Users lock a lamp's hinge with this finger grip. It turns on a fixed M5 screw that stands 8.4 mm out of a 15 mm steel washer when the hinge is tight, and it bears on that washer. It must pull the screw with 840 N from no more than 1 N m of finger torque, with thread and washer greased, and it is eased and tightened daily. The screw's end should not show. Since each lamp has two hinges, the shop needs 20,000 a year, in aged brass.

Finger torque sets the shape. With greased friction of about 0.12, pulling 840 N takes about 0.75 N m, counting the thread and a bearing face of only 10 mm diameter. I keep that face small because friction on the washer takes more than half the effort. Wings 35 mm across then ask for roughly 25 N from each finger.

The key is die cast in zinc, tumbled and brass plated. The wings are 2.5 mm thick with edges rounded by 0.7 mm, and they start 4 mm above the washer and rise outward, which leaves room for fingertips.

The hole is blind, so the screw's end stays hidden. It is drilled 11 mm deep and tapped to 9.8, so the screw's 8.4 mm never reaches the end of the thread and the key always tightens on the washer. The boss is 13.5 mm high, which leaves a closed top over the drill point.

The model, in CadQuery:

```python
"""Wing key."""

import cadquery as cq

KEY_H, WING_T = 13.5, 2.5
KEY = [(0, 0), (5, 0), (4.5, KEY_H, 2.5), (0, KEY_H)]
WING = [(0, 4), (8, 4, 6), (17.5, 10, 4), (17, 17, 2.5), (9, 14, 6), (4, 10.5), (0, 10.5)]
KEY_TAP = 9.8
KEY_DRILL = 11
SCREW_D = 5
SCREW_PITCH = 0.8


def outline(corners):
    """The face inside the corners."""
    points = [c[:2] for c in corners]
    sketch = cq.Sketch().polygon(points + points[:1])
    for x, y, radius in (c for c in corners if len(c) > 2):
        corner = cq.selectors.NearestToPointSelector((x, y, 0))
        sketch = sketch.reset().vertices(corner).fillet(radius)
    return sketch.reset()


def turned(corners):
    return (
        cq.Workplane("XZ")
        .placeSketch(outline(corners))
        .revolve(360, (0, 0, 0), (0, 1, 0))
    )


def key_blank():
    return (
        cq.Workplane("XZ", origin=(0, WING_T / 2, 0))
        .placeSketch(outline(WING))
        .extrude(WING_T)
        .mirror("YZ", union=True)
        .faces("|Y")
        .edges()
        .fillet(0.7)
        .union(turned(KEY))
    )


r = (SCREW_D - SCREW_PITCH) / 2
result = (
    key_blank()
    .cut(cq.Workplane("XY").circle(SCREW_D / 2).extrude(KEY_TAP))
    .cut(turned([(0, 0), (r, 0), (r, KEY_DRILL), (0, KEY_DRILL + 0.6 * r)]))
)
```
